This beam serves as a post and as a side bracket in a light school kit, so the same piece must work upright and level. Its end faces are 100 mm apart, and either end is held by M4 screws 8 mm each side of the centre line, 6.3 mm behind the broad face. On the broad face, M4 screws 8 mm each side of the centre hold another beam's end 26 mm from the foot, or a sensor unit at 58 mm. On the narrow side, 6.3 mm behind the broad face, a unit is screwed on at 58 and 74 mm. Worst load: someone lifts the whole 300 g product by the free end. Screws are driven to 0.6 N m, again and again. We build 10,000 a year and want them light.

I use a channel folded from 1.9 mm 5052-H32, with a 30 mm web and 10.3 mm flanges. Screws and nuts are reached from its open side.

The stations at 26, 58 and 74 mm fit a 16 mm pitch that starts 10 mm from the end. At each of six stations a 4.2 mm slot on either side runs from the web, round the fold, into the flange, so one cut serves both the broad face and the side. Five 8 mm holes lie between them.

Folded tabs close both ends, each tapped M4 on the centre and 8 mm either side: 2.7 turns, with 2 mm of metal above each thread. They stand 0.4 mm proud of the flanges and so take the seat.

Lifting gives 3 N × 90 mm = 270 N·mm at the first slots. The 11.8 mm of web left there, taken alone, sees 270/7.1 = 38 MPa, well below yield. Stamping and folding suit the volume.

The part in build123d (millimetres):

```python
"""Long beam, with its broad face on z = 0 and its open side toward +z; x = 0 is at mid-length, so the foot's face is at x = -50."""

from build123d import *

GRID = 8
PITCH = 2 * GRID
HOLE = 4.2  # passes an M4 screw
M4 = 4
SHEET = 1.9  # stock gauge next to 2 mm
BEND_IN = SHEET  # the least radius that the alloy bears
BEND_OUT = BEND_IN + SHEET
HOLE_IN = 6.3  # from the outside of a fold to the holes beside it; screw heads clear the radius
LEG = HOLE_IN + GRID / 2
END = 10  # from a beam's end to its first slot
BEAM_W = 30
BEAM_HOLE = 8
LONG_SLOTS = 6
SLIT_DEEP, SLIT_R = 1.8, 0.5  # bend relief beside an end tab
BEAM_OPEN = 35
NOTCH_DEEP = 1  # used only with a full-width tab, which this beam doesn't have
TAB_PROUD = 0.4  # the tab's face stands this far beyond the flanges
TAB_GAP = 0.3
TAB_SHOULDER = 2  # rise of the tab's shoulders
CORNER = 1  # radius of the blank's outer corners
UP = (Align.CENTER, Align.CENTER, Align.MIN)
AHEAD = (Align.CENTER, Align.MIN, Align.MIN)


def fold(reach):
    """Section of one fold: the corner at the origin, a web of that reach toward -x and a leg toward +y."""
    with BuildSketch() as section:
        Rectangle(reach, LEG, align=(Align.MAX, Align.MIN))
        with Locations((-SHEET, SHEET)):
            Rectangle(reach, LEG, align=(Align.MAX, Align.MIN), mode=Mode.SUBTRACT)
        fillet(section.vertices().sort_by_distance((0, 0, 0))[0], BEND_OUT)
        fillet(section.vertices().sort_by_distance((-SHEET, SHEET, 0))[0], BEND_IN)
    return section.sketch


def fold_relief(opening):
    """What a flange's fold gives up beside a tab; the tab's own fold and the flange's both start at the origin."""
    with BuildPart() as relief:
        with BuildSketch(Plane.XZ):
            with Locations((-SLIT_DEEP, SHEET / 2)):
                Rectangle(LEG, SHEET + 0.2, align=(Align.MIN, Align.CENTER))
        revolve(axis=Axis((0, 0, BEND_OUT), (1, 0, 0)), revolution_arc=opening)
        fillet(relief.edges().filter_by(GeomType.LINE).group_by(Axis.X)[0], SLIT_R)
    return relief.part


def folded_angle(length, inner, outer, opening, full_tab):
    """A web from y = inner to a flange whose outside is y = outer, with a tab folded up at each end: at its full width, or from the web's with a shoulder."""
    tangent, root = outer - BEND_OUT, length / 2 - BEND_OUT
    tab_edge = outer - SHEET - TAB_GAP
    neck = tab_edge if full_tab else tangent
    flange, tab, relief = fold(outer - inner), fold(BEND_OUT + SLIT_DEEP), fold_relief(opening)
    with BuildPart() as angle:
        with BuildSketch(Plane.YZ):
            with Locations((outer, 0)):
                add(flange)
        extrude(amount=length / 2 - TAB_PROUD)
        fillet(angle.edges().filter_by(Axis.Y).group_by(Axis.Z)[-1].sort_by(Axis.X)[-1], CORNER)
        with Locations((root, tangent, 0)):  # room for the tab, and its relief
            Box(LEG, tangent - inner, SHEET, align=(Align.MIN, Align.MAX, Align.MIN), mode=Mode.SUBTRACT)
            add(relief, mode=Mode.SUBTRACT)
        with BuildSketch(Plane.XZ.offset(-inner)):
            with Locations((length / 2, 0)):
                add(tab)
        extrude(amount=inner - neck)
        if full_tab:  # a notch parts the two folds
            with BuildSketch():
                with Locations((root - SLIT_DEEP / 2, tangent - NOTCH_DEEP)):
                    RectangleRounded(SLIT_DEEP, LEG, SLIT_R, align=(Align.CENTER, Align.MIN))
            extrude(amount=BEND_OUT - SLIT_R, mode=Mode.SUBTRACT)
        else:
            with BuildSketch(Plane.YZ.offset(length / 2)):
                Polygon((neck, BEND_OUT), (tab_edge, BEND_OUT + TAB_SHOULDER), (tab_edge, LEG), (neck, LEG), align=None)
            extrude(amount=-SHEET)
        fillet(angle.edges().filter_by(Axis.X).group_by(Axis.Z)[-1].group_by(Axis.X)[-1].sort_by(Axis.Y)[-1], CORNER)
        mirror(about=Plane.YZ)
    return angle.part


slots = LONG_SLOTS

length = 2 * END + (slots - 1) * PITCH
half = folded_angle(length, 0, BEAM_W / 2, BEAM_OPEN, full_tab=False)
with BuildPart() as beam:
    add(half)
    with GridLocations(PITCH, 0, slots, 1):  # each slot runs from the web round the fold into the flange
        with Locations((0, GRID, 0)):
            Cylinder(HOLE / 2, SHEET, align=UP, mode=Mode.SUBTRACT)
            Box(HOLE, BEAM_W / 2, HOLE_IN, align=AHEAD, mode=Mode.SUBTRACT)
        with Locations((0, BEAM_W / 2, HOLE_IN)):
            Cylinder(HOLE / 2, 3 * SHEET, rotation=(90, 0, 0), mode=Mode.SUBTRACT)
    mirror(about=Plane.XZ)
    with GridLocations(PITCH, 0, slots - 1, 1):
        Hole(BEAM_HOLE / 2)
    with Locations(*[(0, y, HOLE_IN) for y in (-GRID, 0, GRID)]):  # tapped M4 straight into both tabs: 2.7 turns, for 0.6 N m
        Cylinder(M4 / 2, length, rotation=(0, 90, 0), mode=Mode.SUBTRACT)

result = beam.part
```
